A pool robot's axle ends in a screw on the outside of its track cover, and that corner needs a cap. The datum is the axle's centre on the cover's seat face.

The screw head is 9.5 across and 3.7 high. The seat is sunk up to 7 into the cover behind and above, where it reaches 34 back and 39 up and leaves a gap of 0.3 round the cap; its upper front corner is cut away. In front and below it is open, and its face ends 35 forward and 22 down. The seat wall is 3 thick and has two slots, 9.6 long and 3.2 high, straight above and below the axle at +22 and -10.

The cap is the widest point of the robot and meets the pool wall first when it comes in at a slant: 12 kg at 0.24 m/s, at most 0.35 J. It may stand out by 25. Owners take it off to reach the axle screw, with nothing but a screwdriver. Yearly need: 40,000.

PP suits a cap that gets bumped and snapped on and off, because it bends without cracking. It is a moulded shell with 2 mm walls, up to 2.8 mm at the shoulder, 19 mm high, with a rounded shoulder so that it glances off the pool wall. Its tail falls away toward the corner.

Two legs, 9 mm wide, reach through the slots. Their barbs stand 0.8 mm out and overlap the slot by 0.7 mm. As the legs are about 20 mm long, passing the slot strains them by less than 1%. The barbs' backs slope at 40 degrees, so they let go when the cap is prised. A notch 10 mm wide and 2 mm deep in the lower edge takes the screwdriver.

The mould opens straight outward, and two slides free the barbs.

The model, in build123d:

```python
"""Front cap, drawn in its place on the robot's right side: x leads outward, y to the rear, z up.

The axle's centre on the cover's seat face is at (221, -165, 50).
"""

import math
from build123d import *

FRAME_WALL = 3  # the cover's seat wall
FINE_DRAFT = 0.6  # sides of the legs
COVER_BOTTOM = 26
CAP_SEAT_X, CAP_OUT, CAP_WALL = 221, 240, 2
CAP_PROFILE = [(CAP_SEAT_X, 0), (229, 0.3), (233.5, 1.7), (237.5, 4.8), (CAP_OUT, 9)]  # x, and how far the outline has drawn in
SNAP_OFFSET, SNAP_W, SNAP_T, BARB, BARB_BACK = 16, 9, 1.8, 0.8, 40
PRY_Y, PRY_W, PRY_DEEP = 176, 10, 2
AXLE_Y = 165
AXLE_Z = 50


def tan(degrees):
    return math.tan(math.radians(degrees))


def outline(points):
    """A closed wire through corners (u, v) or (u, v, radius)."""
    ends = []
    for before, corner, after in zip(points[-1:] + points[:-1], points, points[1:] + points[:1]):
        at, r = Vector(corner[:2]), corner[2] if len(corner) > 2 else 0
        a, b = (Vector(before[:2]) - at).normalized(), (Vector(after[:2]) - at).normalized()
        half = math.acos(max(-1, min(1, a.dot(b)))) / 2
        ends.append([at + a * (r / math.tan(half)), at + (a + b).normalized() * (r / math.sin(half) - r), at + b * (r / math.tan(half))] if r else [at])
    edges = []
    for here, there in zip(ends, ends[1:] + ends[:1]):
        edges += [Edge.make_three_point_arc(*here)] if len(here) > 1 else []
        edges.append(Edge.make_line(here[-1], there[0]))
    return Wire(edges)


def grown(points, by):
    """The same corners, with every side moved outward."""
    hand = math.copysign(1, sum(a[0] * b[1] - a[1] * b[0] for a, b in zip(points, points[1:] + points[:1])))
    moved = []
    for before, corner, after in zip(points[-1:] + points[:-1], points, points[1:] + points[:1]):
        at = Vector(corner[:2])
        a, b = (at - Vector(before[:2])).normalized(), (Vector(after[:2]) - at).normalized()
        at += Vector(a.Y + b.Y, -a.X - b.X) * (hand * by / (1 + a.dot(b)))
        r = corner[2] if len(corner) > 2 else 0
        moved.append((at.X, at.Y, r and max(r + by * hand * math.copysign(1, a.cross(b).Z), 0.4)))
    return moved


def oblong(u0, u1, v0, v1, r=0):
    return [(u0, v0, r), (u1, v0, r), (u1, v1, r), (u0, v1, r)]


def prism(plane, points, start, end, draft=0):
    """The outline at height start over the plane, drawn to height end and narrowing by the draft."""
    first = plane.offset(start) * outline(points)
    if not draft:
        return Solid.extrude(Face(first), plane.z_dir * (end - start))
    return Solid.make_loft([first, plane.offset(end) * outline(grown(points, -abs(end - start) * tan(draft)))], ruled=True)


def cap_plan(grow=0):
    """Side view of a front corner cap: a disc with a tail that guards the corner."""
    return grown([(-202, 65, 3), (-202, 40, 18), (-187, 24, 20), (-131, 32, 28), (-131, 89, 28), (-173, 88, 23), (-188, 65, 3)], grow)


def snap_spots(y):
    return [(y, AXLE_Z + 6 + side * SNAP_OFFSET) for side in (-1, 1)]


def cap_body(inset=0):
    """A skirt, a rounded shoulder and a flat face; the tail falls away toward the corner."""
    skirt, *shoulder = (Plane.YZ.offset(x - inset) * outline(cap_plan(-inset - shrink)) for x, shrink in CAP_PROFILE)
    with BuildPart() as body:
        add([Solid.make_loft([skirt, shoulder[0]], ruled=True), Solid.make_loft(shoulder)])
        add(prism(Plane.XY, grown([(CAP_OUT + 2, -160), (CAP_OUT - 10, -210), (CAP_OUT + 20, -210), (CAP_OUT + 20, -160)], inset), 0, 100), mode=Mode.SUBTRACT)
    return body.part.solid()


def pry_notch():
    """A screwdriver goes in here, under the cap's skirt."""
    return prism(Plane.YZ, oblong(-PRY_Y - PRY_W / 2, -PRY_Y + PRY_W / 2, COVER_BOTTOM - 5, COVER_BOTTOM + 5), CAP_SEAT_X, CAP_SEAT_X + PRY_DEEP, 5)


with BuildPart() as cap:
    add(cap_body())
    add([cap_body(CAP_WALL), pry_notch()], mode=Mode.SUBTRACT)
    for (y, z), side in zip(snap_spots(-AXLE_Y), (-1, 1)):  # two snap legs, whose sloping backs let go when the cap is prised
        edge, under = z + side * 1.5, CAP_SEAT_X - FRAME_WALL
        crest = under - BARB * tan(BARB_BACK)
        leg = [(CAP_OUT - 1.7, edge + side * 0.9), (CAP_SEAT_X, edge + side * 0.7), (CAP_SEAT_X, edge), (under, edge), (crest, edge + side * BARB), (crest - 0.5, edge + side * BARB),
               (under - 4, edge - side * 0.6), (under - 4, edge - side * SNAP_T + side * 0.2), (CAP_OUT - 1.7, edge - side * SNAP_T)]
        add(prism(Plane.XZ, leg, -y - SNAP_W, -y + SNAP_W) & prism(Plane.YZ, oblong(y - SNAP_W / 2, y + SNAP_W / 2, 0, 100), CAP_OUT, under - 5, FINE_DRAFT))

result = cap.part
```
